The shaft of a 13,000 r/min motor has to drive a planetary stage directly. Peak torque is 0.92 N m, in either direction; in a jam it may see 1.5 N m.

All stations count from the shaft's gear end. Three planets, module 0.5, 20 degrees, 27 teeth, sit on a 22.5 mm circle from 0.05 to 6.95 mm; the fixed ring round them has 72 teeth. Next come a plate with a 13 mm hole, from 7.5 to 10 mm, and one with a 15.5 mm hole, from 11 to 12.7 mm. Ball bearings of 10 × 19 × 5 mm stand at 13.5 to 18.5 and 72.3 to 77.3 mm. Their inner rings are 12.9 mm outside. Between them goes a magnet rotor with a 12 mm bore, 47.5 mm long, starting at 20.5 mm.

At assembly the gear end is pushed through both holes. 350 a year.

A separate pinion would need its own fit on a very small bore, so I cut the sun on the shaft: 18 teeth, the number that fits between planets and ring. It is 9.95 mm over the tips, so it passes both plates, and the rear bearing slides over it on to its journal.

Behind the teeth a 7.6 mm neck lies just under their 7.75 mm root circle, which lets the hob run out. Even at 1.5 N m the neck sees only about 17 MPa in torsion.

Wear on the teeth decides the steel: 16MnCr5, turned, hobbed and case-hardened at the teeth. Journals and rotor seat are ground afterwards. The journals are 10.004 mm, a k5 fit, and the seat is 12.025 mm, a press for the rotor. A 15 mm collar, 1 mm wide, stops the rotor at 20.5 mm.

At the shaft's end the teeth are chamfered by 0.6 mm, so that they find the planets blind.

The model, in CadQuery:

```python
"""Rotor shaft."""

import math
import cadquery as cq

SLIP = 0.05
K5 = 0.004
ROTOR_PRESS = 0.025
EDGE = 0.3
CAN_SPIGOT = 31.5
MODULE = 0.5
SUN_TEETH = 18
BACKLASH = 0.04
TOOTH_LEAD = 0.6
RING_W = 8
HOUSING_FLANGE = 1.5
SHIM = (4.1, 9, 0.5)
STATOR_Z = 54
SHAFT_D = 12
SHAFT_COLLAR = (15, 1)
SUN_NECK = 7.6
MOTOR_BEARING = (10, 19, 5, 12.9)
REAR_BEARING_Z = 47
FRONT_PLATE_Z = 105
FRONT_RELIEF = (26, 0.8)
SUN_D = MODULE * (SUN_TEETH + 2) - SLIP
RING_Z = CAN_SPIGOT + HOUSING_FLANGE
RING_END_Z = RING_Z + RING_W
FRONT_BEARING_Z = FRONT_PLATE_Z + FRONT_RELIEF[1]


def polar(r, angle):
    return r * math.cos(math.radians(angle)), r * math.sin(math.radians(angle))


def turned(*corners):
    """A turned shape, from corners (diameter, z)."""
    return cq.Workplane("XZ").polyline([(d / 2, z) for d, z in corners]).close().revolve(360, (0, 0, 0), (0, 1, 0))


def tooth_flank(teeth, radii, thinning):
    """Radius and half angle of a 20 degree involute tooth at each radius."""
    base = MODULE * teeth / 2 * math.cos(math.radians(20))
    involute = lambda r: math.tan(a := math.acos(min(base / r, 1))) - a
    half = (math.pi * MODULE / 2 - thinning) / (MODULE * teeth) + involute(MODULE * teeth / 2)
    return [(r, math.degrees(half - involute(r))) for r in radii]


def gear_outline(teeth):
    """A spur gear with a tooth on +X."""
    pitch_r, step = MODULE * teeth / 2, 360 / teeth
    root, tip = pitch_r - 1.25 * MODULE, pitch_r + MODULE - SLIP / 2
    foot, mid, top = tooth_flank(teeth, (pitch_r - MODULE, pitch_r, tip), BACKLASH)
    outline = cq.Workplane("XY").moveTo(*polar(foot[0], -foot[1]))
    for a in (k * step for k in range(teeth)):
        outline = (
            outline
            .threePointArc(polar(mid[0], a - mid[1]), polar(tip, a - top[1]))
            .threePointArc(polar(tip, a), polar(tip, a + top[1]))
            .threePointArc(polar(mid[0], a + mid[1]), polar(foot[0], a + foot[1]))
            .threePointArc(polar(root, a + step / 2), polar(foot[0], a + step - foot[1]))
        )
    return outline.close()


def tooth_lead(tip_d, z, way):
    """What a chamfer takes off the teeth's ends at z, so that they find the mesh; the gear lies that way."""
    return turned((tip_d - 2 * TOOTH_LEAD, z), (tip_d + 2 * TOOTH_LEAD, z), (tip_d + 2 * TOOTH_LEAD, z + 2 * way * TOOTH_LEAD))


def turned_shaft(sun_d):
    """z = 0 is the sun's end."""
    sun_z, journal, width = RING_Z + SHIM[2], MOTOR_BEARING[0] + K5, MOTOR_BEARING[2]
    neck, rear, rotor, front = (z - sun_z for z in (RING_END_Z, REAR_BEARING_Z, STATOR_Z, FRONT_BEARING_Z))
    seat, collar = SHAFT_D + ROTOR_PRESS, rotor - SHAFT_COLLAR[1]
    return turned((0, 0), (sun_d - 2 * TOOTH_LEAD, 0), (sun_d, TOOTH_LEAD), (sun_d, neck), (SUN_NECK, neck), (SUN_NECK, rear), (journal - 2 * EDGE, rear), (journal, rear + EDGE),
                  (journal, rear + width), (SHAFT_D, rear + width), (SHAFT_D, collar), (SHAFT_COLLAR[0], collar), (SHAFT_COLLAR[0], rotor), (seat, rotor), (seat, front - EDGE), (seat - 2 * EDGE, front),
                  (journal, front), (journal, front + width - EDGE), (journal - 2 * EDGE, front + width), (0, front + width))


shaft = (
    turned_shaft(SUN_NECK - 1)
    .union(gear_outline(SUN_TEETH).extrude(RING_W - SHIM[2]))
    .cut(tooth_lead(SUN_D, 0, 1))
)

result = shaft
```
